A vacuum robot's dirt bin works under suction, and its lid comes off at every emptying. Design the seal between lid and bin.

- Bin rim, outer edge: 234 mm wide and 124 mm deep, with R45 at the two rear corners and nearly square front corners. The rim is about 3.5 mm wide.
- With the lid latched, its sealing seat stands 1.45 mm above the rim. The seat is a groove that starts 0.8 mm in from the rim's outer edge and ends 3.9 mm in.
- The seal stays on the lid.
- Suction: up to 20 kPa. Fine dust must not pass.
- Closing by hand: no more than 60 N to press the seal down.
- It is opened daily for years, and wiped with a damp cloth.
- One per bin, 3,000 bins a year.

Sixty newtons over about 660 mm of rim is little, which rules out solid rubber of this size and leads to soft foam. Closed-cell EPDM sponge keeps air and water out, and pushes back with about 20 kPa when pressed by a quarter.

A 2 mm sheet in the 1.45 mm gap is squeezed by 0.55 mm, a little over a quarter. The band is 3 mm wide, from 0.9 to 3.9 mm inside the rim's edge. About 2.7 mm of it bears on the rim, so closing takes roughly 660 x 2.7 mm² x 20 kPa = 36 N.

It is die cut as one closed ring. A strip would waste less foam, but its butt joint would be a place for dust to leak. The outline leaves 0.1 mm to the seat's outer wall, so it drops in without stretching, and glue holds it to the lid.

The model, in build123d:

```python
"""Lid gasket."""

import math
from functools import cache
from build123d import *

FOAM = 2


def both(half):
    """A symmetric outline from the corners of its right half."""
    return [*half, *((-c[0], *c[1:]) for c in reversed(half))]


BIN_FRONT = -26
BIN_NECK = (117, -150, 45)
BIN_MID = (BIN_FRONT + BIN_NECK[1]) / 2
LID_SEAL = (0.9, 3.9)  # the gasket's edges, in from the rim


def spot(axis, u, v, h):
    return Vector(*{"x": (h, u, v), "y": (u, h, v), "z": (u, v, h)}[axis])


def sketch(axis, corners, h, inset=0):
    """A closed outline through corners (u, v, radius), drawn in by inset."""
    flat, count = [Vector(*c[:2]) for c in corners], len(corners)
    hand = math.copysign(1, sum(flat[i - 1].cross(flat[i]).Z for i in range(count)))
    runs = []
    for i, corner in enumerate(corners):
        a, b = (flat[i] - flat[i - 1]).normalized(), (flat[(i + 1) % count] - flat[i]).normalized()
        point = flat[i] + Vector(0, 0, hand).cross(a + b) * (inset / (1 + a.dot(b)))
        turn = math.atan2(a.cross(b).Z, a.dot(b)) * hand
        if len(corner) > 2 and corner[2]:
            r = max(corner[2] - math.copysign(1, turn) * inset, 0.3)
            reach, sag = r * math.tan(abs(turn) / 2), r / math.cos(turn / 2) - r
            runs.append([point - a * reach, point + (b - a).normalized() * sag, point + b * reach])
        else:
            runs.append([point])
    runs, edges = [[spot(axis, p.X, p.Y, h) for p in run] for run in runs], []
    for run, following in zip(runs, runs[1:] + runs[:1]):
        if len(run) == 3:
            edges.append(Edge.make_three_point_arc(*run))
        if (following[0] - run[-1]).length > 1e-6:
            edges.append(Edge.make_line(run[-1], following[0]))
    return Wire(edges)


def slab(axis, corners, h0, h1, inset=0):
    """A straight extrusion."""
    return Solid.extrude(Face(sketch(axis, corners, h0, inset)), spot(axis, 0, 0, h1 - h0))


def cut(shapes):
    add(shapes, mode=Mode.SUBTRACT)


def seal_plan(inset):
    """The bin's rim about its middle, drawn in by inset."""
    half, rear, r = BIN_NECK
    return both([(half - inset, rear - BIN_MID + inset, r - inset), (half - inset, BIN_FRONT - BIN_MID - inset, 4.5 - inset)])


@cache
def make_lid_gasket():
    with BuildPart() as gasket:
        add(slab("z", seal_plan(LID_SEAL[0]), 0, FOAM))
        cut(slab("z", seal_plan(LID_SEAL[1]), 0, FOAM))
    return gasket.part


result = make_lid_gasket()
```
